- Front right cover of a tall column, from a central slot to a side door. It also forms the door's front jamb.
- Datum: x from the column centre, y from the base front, z from the column's foot.
- Height to cover: 2,115 mm.
- Slot edge at x = 15, front face at y = 5. A brush holder behind the face needs six M5 studs at x = 42, evenly spaced at 352.6 mm from z = 176.3 upward.
- Door: outer face x = 110, front edge y = 56.5. Its edge turns in to x = 100 and presses on foam 4 mm thick and 9 mm wide.
- Supports inside: faces at x = 96, tapped M6 at y = 72, z = 26, 705, 1,409 and 2,059.
- End plates inside start at y = 31 and reach x = 95.
- Needed: 60 a year, in powder dust.

A narrow strip over 2 m long would bow if it were flat, so the section has to supply the stiffness. Four bends in 1.5 mm steel sheet do that, with a 2.5 mm inside radius.

From the slot the sheet runs across the front, turns the corner over a 25 mm chamfer and comes back to y = 54. That leaves 2.5 mm to the door. It then steps inward and runs back to y = 85 as a rebate. The rebate's outer face at x = 97.5 seats the foam, which the door's edge compresses by 1.5 mm. Its inner face lies on the supports at x = 96.

The four fixing screws go through the rebate, so the closed door hides them. Their holes are 7.5 mm for M6, to take up welding errors over the height. Six 5 mm holes take pressed studs for the brush holder.

The part in OpenSCAD (millimetres):

```openscad
// Right skin.

$fn = 96;

SKIN_T = 1.52;
HEAVY_T = 7.94;
CAP_T = 9.53;
BASE_TOP = 382;
COLUMN_W = 220;
COLUMN_FRONT = 5;
COLUMN_CHAMFER = 25;
SLOT_W = 30;
SKIN_R = 2.5;
JAMB_Y = 54;
REBATE_X = 96;
REBATE_END = 85;
RIB_ZS = [1128, 1832];
LUG_HOLE = 18;
SKIN_SCREW_YS = [72, 325];
SKIN_SCREW_DROP = 41;
GUIDE_L = 2060;
FOOT_TOP = BASE_TOP + HEAVY_T;
HEAD_Z = FOOT_TOP + GUIDE_L + CAP_T;  // underside of the head plate
POST_H = 30;
COLUMN_TOP = HEAD_Z + HEAVY_T + POST_H;
COLUMN_H = COLUMN_TOP - BASE_TOP;
STUD_X = 42;
STUDS = 6;
STUD_ZS = [for (k = [0 : STUDS - 1]) COLUMN_H * (k + 0.5) / STUDS];
eps = 0.1;

// The unit normal to the left of the way from a to b.
function left(a, b) = [a.y - b.y, b.x - a.x] / norm(b - a);

// The bend at p between the left normals m and n, as pairs of a point on the near face and its normal.
function bend(p, m, n, t, r) =
    let (
        turn = atan2(m.x * n.y - m.y * n.x, m * n),
        s = sign(turn),
        near_r = s > 0 ? r + t : r,
        centre = p + s * near_r * (m + n) / (1 + m * n),
        start = atan2(m.y, m.x),
        steps = ceil(abs(turn) * $fn / 360)
    )
    [for (k = [0 : steps])
        let (a = start + turn * k / steps, u = [cos(a), sin(a)])
        [centre - s * near_r * u, u]];

// The section of a folded sheet: the points run along one face, the metal lies to their left, r is the inside radius.
module folded(points, t, r) {
    last = len(points) - 1;
    lefts = [for (i = [0 : last - 1]) left(points[i], points[i + 1])];
    face = concat(
        [[points[0], lefts[0]]],
        [for (i = [1 : last - 1]) each bend(points[i], lefts[i - 1], lefts[i], t, r)],
        [[points[last], lefts[last - 1]]]
    );
    polygon(concat(
        [for (f = face) f[0]],
        [for (i = [len(face) - 1 : -1 : 0]) face[i][0] + t * face[i][1]]
    ));
}

// Heights from the floor
SKIN_SCREW_ZS = concat(
    [FOOT_TOP + LUG_HOLE],
    [for (z = RIB_ZS) z - SKIN_SCREW_DROP],
    [HEAD_Z - LUG_HOLE]
);
NOSE = [
    [SLOT_W / 2, COLUMN_FRONT],
    [COLUMN_W / 2 - COLUMN_CHAMFER, COLUMN_FRONT],
    [COLUMN_W / 2, COLUMN_FRONT + COLUMN_CHAMFER]
];

difference() {
    linear_extrude(COLUMN_H)
        folded(concat(NOSE, [
            [COLUMN_W / 2, JAMB_Y],
            [REBATE_X + SKIN_T, JAMB_Y],
            [REBATE_X + SKIN_T, REBATE_END]
        ]), SKIN_T, SKIN_R);

    // Stud holes in the front
    for (z = STUD_ZS)
        translate([STUD_X, COLUMN_FRONT - eps, z])
            rotate([-90, 0, 0])
                cylinder(d = 5, h = SKIN_T + 2 * eps);

    // Screw holes in the rebate
    for (z = SKIN_SCREW_ZS)
        translate([REBATE_X - eps, SKIN_SCREW_YS[0], z - BASE_TOP])
            rotate([0, 90, 0])
                cylinder(d = 7.5, h = SKIN_T + 2 * eps);
}
```
